Between neighbouring cabinet doors of a laboratory workstation, a pair of frame legs shows. This part covers them.

- Datum: the centre line between the legs, the front plane of the doors, and the floor.
- The legs are 40 mm square steel, centred 36 mm to each side, with their front faces 30 mm behind the front plane.
- The neighbouring doors' edges lie 51.5 mm from the centre line and need about 3.5 mm of gap.
- Its lower edge lines up with covers that start 70.5 mm above the floor. A band above starts at 809 mm; leave a thin, even seam.
- An opened door may come to rest against it, and knees and shoes knock it.
- No fixings may show at the front.
- Needed: 80 a year.

One folded channel does the job. The face is 96 mm wide, which leaves 3.5 mm to each door, and 737.5 mm high, which leaves a 1 mm seam under the band. Both long edges fold back 30 mm and so land on the legs' front faces: the folds run 46.5 to 48 mm from the centre line, and the legs reach out to 56. There they are welded, out of sight from the front.

The folds also stiffen the face against knees and a resting door, so 1.5 mm sheet is enough. DC01 bends cleanly at an inside radius of one thickness, welds to the legs and takes the same powder coat. Laser cutting and two bends need no tool of their own. There are no holes.

CAD program (CadQuery, mm):

```python
"""Mullion. z = 0 is its lower edge, 70.5 mm above the floor; y runs back from the doors' front plane."""

import cadquery as cq

T = 1.5  # covers and doors, bent at an inside radius of one thickness
SEAM = 1
Z_DECK, SKIN, PLATE = 900, 1.5, 8  # stainless skin on an aluminium plate
Z_PLATE = Z_DECK - SKIN - PLATE
MULLION = 96
BEAM = 80
INSET = 30
CASTOR_H = 60
BOSS_H = 12
Z_FRAME = CASTOR_H + BOSS_H
Z_BEAM = Z_PLATE - BEAM
Z_SKIRT, Z_BAND = Z_FRAME - T, Z_BEAM - T

high = Z_BAND - SEAM - Z_SKIRT

inside = (
    cq.Workplane("XY", origin=(0, T, 0))
    .box(MULLION - 2 * T, INSET, high, centered=(True, False, False))
    .edges("|Z and <Y")
    .fillet(T)
)

mullion = (
    cq.Workplane("XY")
    .box(MULLION, INSET, high, centered=(True, False, False))
    .edges("|Z and <Y")
    .fillet(2 * T)
    .cut(inside)
)

result = mullion
```
